To stop a steering shaft's slide from rattling, and to hold the length a fitter sets, something must press the inner shaft against its tube with 200 to 350 N. The room is a pocket in the shaft's flat, 49 mm long and open at the sides; from its floor to the tube's wall is 2.45 mm, and that wall is flat for 12.9 mm across. The tube slides over the part by up to 100 mm in either direction, greased, at -40 to 100 °C. It is shut in by the tube and can't be serviced; 20,000 a year.

With 2.45 mm of height and 49 mm of length, a bowed strip fits where a coil would not. It is spring steel, 1.52 mm thick and 12 mm wide, stamped from hard strip of that width.

Fitted, two straight legs meet at a 4.5° bend. The crown rises 0.93 mm, and with the strip's thickness that fills the 2.45 mm. The feet stand about 48 mm apart, which leaves the pocket room for the strip to lengthen as it flattens.

Free, it is bent 4.5° more, so fitting presses it down by about 0.9 mm. Its stiffness is 48EI/L³ = 48 × 200,000 × 3.5/47.7³ = 310 N/mm, which gives about 280 N. The bending stress is then about 720 MPa, which hard spring strip bears.

The crown is bent to a 10 mm radius inside, 11.5 mm outside. It slides smoothly on the tube either way, and the hard strip bends to it without cracking.

CAD program (FreeCAD, mm):

```python
"""Leaf spring. Drawn as fitted but upside down: its feet, which stand on the pocket's floor, are on z = 0, and its crown is at z = -2.45.
Free, it is bent 4.5 degrees further; fitted, it presses with about 280 N."""

from math import cos, radians, sin, tan
import FreeCAD as App
import Part
from FreeCAD import Vector

LEAF_T = 1.52
LEAF_W = 12
LEAF_LEG = 23.5
LEAF_R = 10
LEAF_BEND = 4.5

a = radians(LEAF_BEND / 2)
leg = LEAF_LEG + LEAF_R * tan(a)
bend_z = LEAF_R / cos(a) - leg * sin(a)  # centre of the bend
outer_r = LEAF_R + LEAF_T

x = -LEAF_W / 2
p1 = Vector(x, -leg * cos(a), 0)
p2 = Vector(x, -LEAF_R * sin(a), bend_z - LEAF_R * cos(a))
p3 = Vector(x, LEAF_R * sin(a), bend_z - LEAF_R * cos(a))
p4 = Vector(x, leg * cos(a), 0)
p5 = Vector(x, leg * cos(a) + LEAF_T * sin(a), -LEAF_T * cos(a))
p6 = Vector(x, outer_r * sin(a), bend_z - outer_r * cos(a))
p7 = Vector(x, -outer_r * sin(a), bend_z - outer_r * cos(a))
p8 = Vector(x, -leg * cos(a) - LEAF_T * sin(a), -LEAF_T * cos(a))

profile = Part.Wire([
    Part.LineSegment(p1, p2).toShape(),
    Part.Arc(p2, Vector(x, 0, bend_z - LEAF_R), p3).toShape(),
    Part.LineSegment(p3, p4).toShape(),
    Part.LineSegment(p4, p5).toShape(),
    Part.LineSegment(p5, p6).toShape(),
    Part.Arc(p6, Vector(x, 0, bend_z - outer_r), p7).toShape(),
    Part.LineSegment(p7, p8).toShape(),
    Part.LineSegment(p8, p1).toShape(),
])

result = Part.Face(profile).extrude(Vector(LEAF_W, 0, 0))
Part.show(result)
```
